This is the front half of the skirt round our delivery robot's base. It gets bumped and kicked, and comes off forward for service. Datum: the floor below the axle's middle; "ahead" is forward.

- Floor plate: underside 30 mm high, rim 242 ahead, with a notch 50 wide and 10 deep in the middle; M4 threads 225 ahead, 42 to either side
- Rear shell: meets it at the axle; shared M4 side screws 13 behind it, at 52 and 199
- Lidar: 58 across, 195 ahead, scanning at 220; needs a clear level view of 190°
- Centred in front: a camera ring at 148 (46 neck, 52 rim), two 16 mm ultrasonic eyes at 190, 30 apart; the camera's board lies 226 ahead and the eyes' 233, each with screws 32 to either side
- Corner lamps at 166; their boards lie 216 ahead, with screws at 148, 105 and 165 to either side
- A safety edge 10 high along the foot; its lead enters 15 left of the middle
- Above: a door down to 252; from 162 ahead the cabinet's edge rises rearward by 4°

Stay within 260 ahead and 225 to either side, 20 off the floor. 3,000 a year.

So many openings and seats in one curved skin call for moulding: painted ABS, 3 mm thick, with the mould's pull to the front. A slide closes the skirt's lower edge and cores the lugs' holes; the side screws' holes lie across the pull, and take a slide on either side.

The front face stands 246 ahead, so the wall's inside is 1 mm off the floor plate's rim. A bump bends the plastic by that much, and then the steel takes it. The weak spot is the middle, where the rim is notched for the safety edge's lead: there the wall spans between its two lugs, and their screws take the bump. A small bead runs above the safety edge.

The lidar looks through a slot 22 high that runs back to 120 ahead on both sides, which gives about 219°. A notch in the wall behind lets the shell slide forward past the lidar.

Two lugs hook under the floor plate for its screws. At the axle, a thinned tongue reaches 24 under the rear shell, so the same side screws hold both. The upper edge follows the 4° seam, so the shell must sink by 7 in every 100 as it comes forward, or it jams under the cabinet; under the door it is a level ledge at 250, 2 below it. Bosses inside carry lamps, eyes and camera.

CAD program (build123d, mm):

```python
"""Front shell."""

import functools
import math
from build123d import *

SIDES = (-1, 1)
Z = Vector(0, 0, 1)
CLEAR = {3: 3.4, 4: 4.5, 5: 5.5, 6: 6.6}  # ISO 273 medium clearance holes
WALL, DRAFT, COVER_HOLE = 3, 0.6, 5  # mouldings; the holes of the side screws take up the frame's tolerance
ROOT_R = WALL / 2
END_R = 1800  # crown of the front and the rear
BASE = (246, 213, 62)  # half length, half width, corner radius
SKIRT_Z, SHOULDER_Z, SHOULDER_TOP, SHOULDER_IN = 25, 205, 280, 5.5
LEDGE_Z, SEAM_X, SEAM_RISE = 250, -162, 4  # behind the doors the seam to the cabinet rises, in degrees
SLOT_H, SLOT_Z, SLOT_END = 22, 220, 120  # lidar slot
LAP = 24
LAP_INNER = 1.4
SHELL_GAP = 0.3
SHELL_SCREW_X, SHELL_SCREW_Z = 13, (52, 199)
LUG_X, LUG_Y = 225, {-1: 42, 1: 85}  # front and rear
LUG_SCREWS = [(-LUG_X, s * LUG_Y[-1]) for s in SIDES]
LIGHT_Z, LIGHT_H, LIGHT_FROM, LIGHT_TO, LENS_T = 166, 14, 82, 184, 2
LAMP_X, LAMP_Y = 216, 135  # face and middle of a corner lamp board
LAMP_HOLES, LAMP_ROW = [(-30, -9), (30, -9)], 9
EYE_Z, EYE_Y, EYE_D, SONAR_X = 190, 15, 16, 233
CAMERA_Z, CAMERA_X, SENSOR_BOSS_Y = 148, 226, 32
BEZEL_D = 52
BEZEL_HOLE = 46
BUMPER_H = 10
BUMPER_LEAD_Y = 15
BEAD_H = 3.5
BEAD_T = 2
FLOOR_Z = 30
LIDAR_X = -195
LIDAR_D = 58
NOTCH_W, NOTCH_L, NOTCH_DRAFT = LIDAR_D + 4, 117, 3.5  # the lidar's way through the front shell
SEAM_PLANE = Plane(Location((SEAM_X, 0, LEDGE_Z), (0, -SEAM_RISE, 0)))


def slope(degrees):
    return math.tan(math.radians(degrees))


def block(x0, x1, y0, y1, z0, z1):
    return Solid.make_box(x1 - x0, y1 - y0, z1 - z0, Plane((x0, y0, z0)))


def peg(at, way, d, length, draft=0.0):
    """A round boss or hole that is d across at its start and widens by the draft."""
    plane = Plane(at, z_dir=way)
    return Solid.make_cone(d / 2, d / 2 + length * slope(draft), length, plane) if draft else Solid.make_cylinder(d / 2, length, plane)


def pilot(at, way, d, room):
    """A moulded screw hole: it narrows by the draft and goes down to the wall round the room."""
    return peg(at, way, d + 0.1, 45, -0.5) & room


def edges_on(shape, *bodies):
    """The edges of a shape that lie on the skins of all these bodies."""
    skins = [body.shell() for body in bodies]
    return shape.edges().filter_by(lambda edge: all(skin.distance_to(edge @ 0.5) < 0.001 for skin in skins))


def nose(size, inset, widest, end):
    """The outline from above, from x = end forward, which is toward -x: crowned front, round corners. Its sides have draft and their full width at x = widest."""
    length, width, corner = size
    near, far = (width - inset + (x - widest) * slope(DRAFT) for x in (end, -2 * length))
    with BuildSketch() as outline:
        Polygon((end, -near), (end, near), (-2 * length, far), (-2 * length, -far), align=None)
        with Locations((END_R - length, 0)):
            Circle(END_R - inset, mode=Mode.INTERSECT)
        fillet(outline.vertices().sort_by(Axis.X)[:2], corner - inset)
    return outline.sketch


def upright(outline, z0, z1):
    return Solid.extrude(outline.face().moved(Pos(0, 0, z0)), (0, 0, z1 - z0))


@functools.cache
def base_body(inset, end, bottom=SKIRT_Z):
    """Upright skirt and leaning shoulder of half a base."""
    with BuildPart() as body:
        add(upright(nose(BASE, inset, 0, end), bottom, SHOULDER_Z))
        loft([nose(BASE, inset, 0, end).moved(Pos(0, 0, SHOULDER_Z)), nose(BASE, inset + SHOULDER_IN, 0, end).moved(Pos(0, 0, SHOULDER_TOP))], ruled=True)
    return body.part


def slot_wedge(z, height, end, radius):
    """A level slot across the base, from x = -end outward, that opens with the draft."""
    mouth = height / 2 + (260 - end) * slope(DRAFT)
    with BuildPart() as wedge:
        with BuildSketch(Plane.XZ) as side:
            Polygon((-end, z - height / 2), (-end, z + height / 2), (-260, z + mouth), (-260, z - mouth), align=None)
            fillet(side.vertices().group_by(Axis.X)[-1], radius)
        extrude(amount=230, both=True)
    return wedge.part


def light_band(grow, outer, inner):
    """The strip of a corner light between two depths under the skin, on the +y side."""
    with BuildPart() as band:
        add(upright(nose(BASE, outer, 0, 0), LIGHT_Z - 20, LIGHT_Z + 20))
        add(upright(nose(BASE, inner, 0, 1), LIGHT_Z - 21, LIGHT_Z + 21), mode=Mode.SUBTRACT)
        add(slot_wedge(LIGHT_Z, LIGHT_H + 2 * grow, LIGHT_TO - grow, 6 + grow), mode=Mode.INTERSECT)
        with BuildSketch(Plane.YZ):
            with Locations((LIGHT_FROM + 100, LIGHT_Z)):
                SlotOverall(200 + 2 * grow, LIGHT_H + 4 + 2 * grow)
        extrude(amount=-260, mode=Mode.INTERSECT)
    return band.part


def base_roof(drop):
    """All that lies above the ledge under the doors, lowered by drop."""
    with BuildPart() as above:
        with BuildSketch(Plane.XZ):
            Polygon((SEAM_X - drop, LEDGE_Z - drop), (SEAM_X - drop, 300), (-260, 300), (-260, LEDGE_Z - drop - (260 + SEAM_X) * slope(DRAFT)), align=None)
        extrude(amount=230, both=True)
    return above.part


@functools.cache
def front_room():
    inside = base_body(WALL, LAP + 1, SKIRT_Z - 50)
    with BuildPart() as room:
        add(inside)
        for wall in (base_roof(WALL), slot_wedge(SLOT_Z, SLOT_H + 2 * WALL, SLOT_END - WALL, 2 * WALL)):
            add(wall, mode=Mode.SUBTRACT)
            fillet(edges_on(room, inside, wall).filter_by_position(Axis.Z, SKIRT_Z, LEDGE_Z), ROOT_R)
    return room.part


def lamp_bosses():
    return [(-LAMP_X, s * LAMP_Y + u, LIGHT_Z - LAMP_ROW + v) for s in SIDES for u, v in LAMP_HOLES]


def lug_holes(end):
    """The rear lugs only hook under the floor plate, so that their shell comes off a standing robot."""
    return [peg((*p, FLOOR_Z), -Z, CLEAR[4], WALL) for p in LUG_SCREWS if end < 0]


def sensor_bosses(x, z):
    return [(-x, s * SENSOR_BOSS_Y, z) for s in SIDES]


def eye_holes(z):
    return [peg((-BASE[0] + 6, s * EYE_Y, z), (-1, 0, 0), EYE_D + 0.4, 7, 1) for s in SIDES]


def bead(end):
    """Runs round the skirt's foot, above the bumper."""
    foot = SKIRT_Z + BUMPER_H
    with BuildPart() as rib:
        loft([nose(BASE, -out, 0, end).moved(Pos(0, 0, foot + z)) for out, z in ((BEAD_T, 0), (BEAD_T, BEAD_H - BEAD_T), (-0.5, BEAD_H + 0.5))], ruled=True)
        add(upright(nose(BASE, 1, 0, 1), SKIRT_Z, foot + 2 * BEAD_H), mode=Mode.SUBTRACT)
    return rib.part


def fitted_shell(skin, end, bosses):
    """Adds what both base shells have: bead, light channels, screw bosses and lugs under the floor plate."""
    with BuildPart() as shell:
        add([skin, bead(SHELL_GAP * min(end, 0))])
        for band, mode in ((light_band(2.5, LENS_T + 0.5, LENS_T + 2.4), Mode.ADD), (light_band(0.2, -1, LENS_T), Mode.SUBTRACT)):
            add([band, band.mirror(Plane.XZ)], mode=mode)
        with BuildSketch(Plane.YZ.offset(-LIGHT_TO - 10)):  # slits that let the light through
            with Locations(*[(s * (LAMP_Y + 7), LIGHT_Z) for s in SIDES]):
                SlotOverall(100, 6)
        extrude(amount=-60, taper=-1, mode=Mode.SUBTRACT)
        for at in bosses:
            add(peg(at, (-1, 0, 0), 6, 40, DRAFT) & base_body(WALL / 2, 0))
            add(pilot(at, (-1, 0, 0), 2.3, base_body(WALL + 0.5, 0)), mode=Mode.SUBTRACT)
        for s in SIDES:
            with BuildSketch(Plane.YZ.offset(8 - LUG_X), mode=Mode.PRIVATE) as lug:
                with Locations((s * LUG_Y[end], FLOOR_Z - WALL / 2)):
                    Rectangle(18, WALL)
            add(Solid.extrude(lug.sketch.face(), (-40, 0, 0)) & base_body(WALL / 2, 0))
        for bore in lug_holes(end):
            add(bore, mode=Mode.SUBTRACT)
        with BuildSketch(Plane.YZ.offset(-BASE[0])):  # notch for the bumper's lead
            with Locations((-BUMPER_LEAD_Y, SKIRT_Z)):
                SlotOverall(2 * BUMPER_H - 2, 6, rotation=90)
        extrude(amount=2 * WALL, mode=Mode.SUBTRACT)
    return shell.part


def side_screw_holes(x):
    return [peg((x, -230, z), (0, 1, 0), COVER_HOLE, 460) for z in SHELL_SCREW_Z]


def lidar_notch():
    """Lets the shell slide on past the lidar."""
    start, mouth = LIDAR_X - 32, NOTCH_W / 2 + NOTCH_L * slope(NOTCH_DRAFT)
    with BuildPart() as notch:
        with BuildSketch(Plane.XY.offset(SLOT_Z - SLOT_H)) as outline:
            Polygon((start, -NOTCH_W / 2), (start + NOTCH_L, -mouth), (start + NOTCH_L, mouth), (start, NOTCH_W / 2), align=None)
            fillet(outline.vertices().group_by(Axis.X)[0], 28)
        extrude(amount=2 * SLOT_H)
    return notch.part


def tongue():
    """Reaches under the rear shell."""
    return base_body(LAP_INNER, 1).rotate(Axis.Z, 180) & block(-1, LAP, -230, 230, 0, 300)


with BuildPart() as skin:
    add(base_body(0, -SHELL_GAP))
    add(tongue())
    add(base_roof(0), mode=Mode.SUBTRACT)
    fillet([e for e in skin.edges() if e.center().X < SEAM_X - 1 and abs(e.center().Z - LEDGE_Z) < 2], WALL)
    with Locations(SEAM_PLANE):
        Box(300, 500, 60, align=(Align.MIN, Align.CENTER, Align.MIN), mode=Mode.SUBTRACT)
    add(front_room(), mode=Mode.SUBTRACT)
    add(slot_wedge(SLOT_Z, SLOT_H, SLOT_END, WALL), mode=Mode.SUBTRACT)
    add(lidar_notch(), mode=Mode.SUBTRACT)
    add(peg((-BASE[0] + 6, 0, CAMERA_Z), (-1, 0, 0), BEZEL_HOLE, 7, 1), mode=Mode.SUBTRACT)
    add(peg((-BASE[0] + 1, 0, CAMERA_Z), (-1, 0, 0), BEZEL_D + 0.4, 2, 1), mode=Mode.SUBTRACT)
    add(eye_holes(EYE_Z), mode=Mode.SUBTRACT)
    add(side_screw_holes(SHELL_SCREW_X), mode=Mode.SUBTRACT)

result = fitted_shell(skin.part, -1, lamp_bosses() + sensor_bosses(SONAR_X, EYE_Z) + sensor_bosses(CAMERA_X, CAMERA_Z))
```
